Front of a server case, behind a drop-down door. Datum: case middle (x, right positive from the rear), rear face (y, forward), underside (z); mm.

- Outer face y = 520. Sides bear on x = ±211.8, screws y = 496, z = 14 and 61. Floor top z = 1.2; screws x = ±69, ±186, y = 509.
- The top cover's front edge must lie flush at z = 88.
- Door: pivot axis y = 527, z = 9.5, 5 mm shoulders; its sides are at x = ±209.9, with washers that earth it.
- Lock cam: axis x = 0, z = 68, reach 20, turning just behind the wall; down is locked, right is open.
- Fan box behind, x = -39 to 209; screws x = -32.5, 202.5, z = 26, 62. Fans draw 14 l/s; the supply vents left of it.
- USB ports x = -186, -158, z = 15.1; lamps x = -145, -139.5, z = 13.6; 6 mm buttons x = -131.5, -121.5, z = 15.6.
- Openings for air stop a 6 mm rod. Black. 3,000 a year.

Air, door and controls all meet in this wall. It is 1.2 mm galvanised steel, turret-punched, folded and powder-coated black, with threads and earth faces masked.

Before the fans the slots are 20 x 4.4 mm on a 23 x 6 mm grid, about 60 % open, with 1.6 mm ribs between rows. The supply's side has 3 mm slots. The sheet stays solid round the buttons and ports.

The side flanges run forward at their feet as lugs with 5.4 mm holes. The door's pivots thus belong to the same piece as its closed stop and its lock's catch. The lugs leave 0.6 mm a side for the washers, which press on bare metal.

The cam's opening ends at z = 60. Turned down, the cam reaches z = 48 and holds 12 mm behind the wall; turned right, it passes out.

The top lip steps down 1.4 mm, which leaves room for the cover's front edge to lie flush. Side and foot screws enter tapped collars.

The model, in CadQuery:

```python
"""Front wall."""

import math

import cadquery as cq

T = 1.2
MID, BEND = T / 2, 2 * T                     # middle of the sheet; a bend's reach from the outside
EDGE_BREAK = 0.2                             # drawn only at the collars' mouths; the cut edges are brushed to it too, but drawn square
M3 = 3
COLLAR_H = 1.1
SINK_D, SINK_HOLE = 5.5, 3.8                 # seat of an M3 undercut flat head
UP = (0, 0, 1)
SIDES = (-1, 1)
HALF, DEPTH, HEIGHT = 215, 520, 88
INSIDE = HALF - T
STEP_RUN = 5                                 # long enough to lie on a brake die
EAR_SCREWS = [(496, 14), (496, 61)]
FRONT_FOOT_SCREWS = [(s * x, 509) for s in SIDES for x in (69, 186)]
STANDOFF_H = 10
EAR_T = 2
FRONT_HALF = INSIDE - EAR_T - 0.1
FRONT_FLANGE_Y, FRONT_FLANGE_Z, FRONT_FOOT_Y = 489, (4.2, 85), 502
LIP_Y, LIP_DROP = (500.5, 510), 1.4          # the lid's front edge lies over this lip
AIR_SLOT, AIR_PITCH, AIR_Z = (20, 3), 23, range(14, 75, 6)
WIDE_SLOT = (20, 4.4)                        # before the fans and in the door
SHORT_SLOT, SHORT_SLOTS = 8.5, [(-103.5, 20), (-103.5, 32)]
PANEL_AREA = (-HALF, -108, 0, 34)            # solid round the buttons and ports
LUG_Y, LUG_TOP, LUG_NOTCH = 532, 17.5, (196, 19)  # door pivots
PIVOT, PIVOT_HOLE = (527, 9.5), 5.4
CAM_OPENING = (-9, 23, 60, 77)               # the lock's cam passes here
BRACKET_X = (-39, 209)
BRACKET_SCREWS = [(x, z) for x in (BRACKET_X[0] + 6.5, BRACKET_X[1] - 6.5) for z in (26, 62)]
LOCK_Z = 68
CAM_REACH = 20
BOARD_T = 1.6
BOARD_Z = STANDOFF_H
BOARD_TOP = BOARD_Z + BOARD_T
USB_X, USB_Z, USB_OPENING = (-186, -158), BOARD_TOP + 3.5, (15.6, 8.4)  # USB 3.0 Type A
LED_X, LED_Z, LED_HOLE = (-145, -139.5), BOARD_TOP + 2, 4
BUTTONS, BUTTON_Z = [(-131.5, 512), (-121.5, 514)], BOARD_TOP + 4  # reset, sunk in the wall; power, standing out
BUTTON_HOLE = 7.6


def across(y):
    """The plane of an end wall, with x and z as its axes; its normal points to the front's inside."""
    return cq.Workplane("XZ", origin=(0, y, 0))


def span(work, u0, u1, v0, v1):
    """A rectangle between limits, on the workplane."""
    return work.moveTo((u0 + u1) / 2, (v0 + v1) / 2).rect(abs(u1 - u0), abs(v1 - v0))


def folded(plane, corners, start, end, t=T):
    """Sheet folded at the corners of its middle line, from start to end along the plane's normal."""
    points = [cq.Vector(*p) for p in corners]
    outline = cq.Workplane(plane).workplane(offset=start).moveTo(*corners[0])
    for line in (points, points[::-1]):      # out along one face of the sheet, back along the other
        runs = [(b - a).normalized() for a, b in zip(line, line[1:])]
        sides = [cq.Vector(-r.y, r.x) * (t / 2) for r in runs]
        first, last = line[0] + sides[0], line[-1] + sides[-1]
        outline = outline.lineTo(first.x, first.y)
        for corner, r0, r1, s0, s1 in zip(line[1:], runs, runs[1:], sides, sides[1:]):
            reach = 1.5 * t * math.tan(r0.getAngle(r1) / 2)
            a, b = corner - r0 * reach + s0, corner + r1 * reach + s1
            outline = outline.lineTo(a.x, a.y).tangentArcPoint((b.x, b.y), relative=False)
        outline = outline.lineTo(last.x, last.y)
    return outline.close().extrude(end - start)


def collars(body, way, places, d=M3, high=COLLAR_H):
    """Extruded and tapped collars that rise from the face at these places."""
    way = cq.Vector(*way)
    for p in places:
        body = body.union(cq.Workplane(cq.Plane(p, normal=way)).circle((d + T) / 2).extrude(high))
        mouth = cq.Workplane(cq.Plane(cq.Vector(*p) - way * T, normal=way * -1))
        body = body.copyWorkplane(mouth).cskHole(d, d + 2 * EDGE_BREAK, 90, T + high)  # the punch draws in the mouth
    return body


def air_slots(rows, solid):
    """Middles of the staggered air slots that miss the areas which stay solid."""
    a, b = WIDE_SLOT[0] / 2, WIDE_SLOT[1] / 2
    grid = [((i - (-1) ** AIR_Z.index(z) / 4) * AIR_PITCH, z) for z in rows for i in range(-8, 9)]
    return [(x, z) for x, z in grid if not any(x0 - a < x < x1 + a and z0 - b < z < z1 + b for x0, x1, z0, z1 in solid)]


FRONT_SLOTS = air_slots(AIR_Z, [PANEL_AREA, (CAM_OPENING[0] - 2, CAM_OPENING[1] + 2, LOCK_Z - CAM_REACH, HEIGHT),
                                (LUG_NOTCH[0] - 2, HALF, 0, LUG_NOTCH[1] + 2), *[(x - 4, x + 4, z, z) for x, z in BRACKET_SCREWS]])
SUPPLY_SLOTS, FAN_SLOTS = [p for p in FRONT_SLOTS if p[0] < BRACKET_X[0]], [p for p in FRONT_SLOTS if p[0] > BRACKET_X[0]]

y, edge, top, (notch_x, notch_z) = DEPTH - MID, FRONT_HALF - BEND, HEIGHT - MID, LUG_NOTCH
wall = span(across(DEPTH), -notch_x, notch_x, T + BEND, notch_z).extrude(T)
wall = span(wall, -edge, edge, notch_z, HEIGHT - BEND).extrude(T)
wall = wall.pushPoints(SUPPLY_SLOTS).slot2D(*AIR_SLOT).cutBlind(T)
wall = wall.pushPoints(FAN_SLOTS).slot2D(*WIDE_SLOT).cutBlind(T)
wall = wall.pushPoints(SHORT_SLOTS).slot2D(SHORT_SLOT, AIR_SLOT[1]).cutBlind(T)
wall = span(wall, *CAM_OPENING).cutBlind(T)
wall = wall.pushPoints([(x, USB_Z) for x in USB_X]).rect(*USB_OPENING).cutBlind(T)
wall = wall.pushPoints([(x, LED_Z) for x in LED_X]).circle(LED_HOLE / 2).cutBlind(T)
wall = wall.pushPoints([(x, BUTTON_Z) for x, _ in BUTTONS]).circle(BUTTON_HOLE / 2).cutBlind(T)

wall = wall.union(folded("YZ", [(y, 5), (y, T + MID), (FRONT_FOOT_Y, T + MID)], -notch_x, notch_x))
wall = wall.union(folded("YZ", [(y, top - 3), (y, top), (LIP_Y[1], top), (LIP_Y[1] - STEP_RUN, top - LIP_DROP),
                                (LIP_Y[0], top - LIP_DROP)], -edge, edge))
for s in SIDES:
    x = s * (FRONT_HALF - MID)
    wall = wall.union(folded("XY", [(s * (edge - 1), y), (x, y), (x, FRONT_FLANGE_Y)], notch_z, FRONT_FLANGE_Z[1]))
    # the flange's foot runs on as the door's lug
    side = cq.Workplane("YZ", origin=(x, 0, 0))
    foot = span(side, FRONT_FLANGE_Y, DEPTH - BEND - 0.8, FRONT_FLANGE_Z[0], notch_z).extrude(MID, both=True)
    lug = span(side, FRONT_FLANGE_Y, LUG_Y, FRONT_FLANGE_Z[0], LUG_TOP).extrude(MID, both=True)
    pivot = side.moveTo(*PIVOT).circle(PIVOT_HOLE / 2).extrude(MID, both=True)
    wall = wall.union(foot.union(lug).cut(pivot))
    wall = collars(wall, (-s, 0, 0), [(s * (FRONT_HALF - T), *p) for p in EAR_SCREWS])
wall = collars(wall, UP, [(*p, 2 * T) for p in FRONT_FOOT_SCREWS])
wall = (
    wall.copyWorkplane(cq.Workplane("ZX", origin=(0, DEPTH, 0)))
    .pushPoints([(z, x) for x, z in BRACKET_SCREWS])
    .cskHole(SINK_HOLE, SINK_D, 90, T)
)

result = wall
```
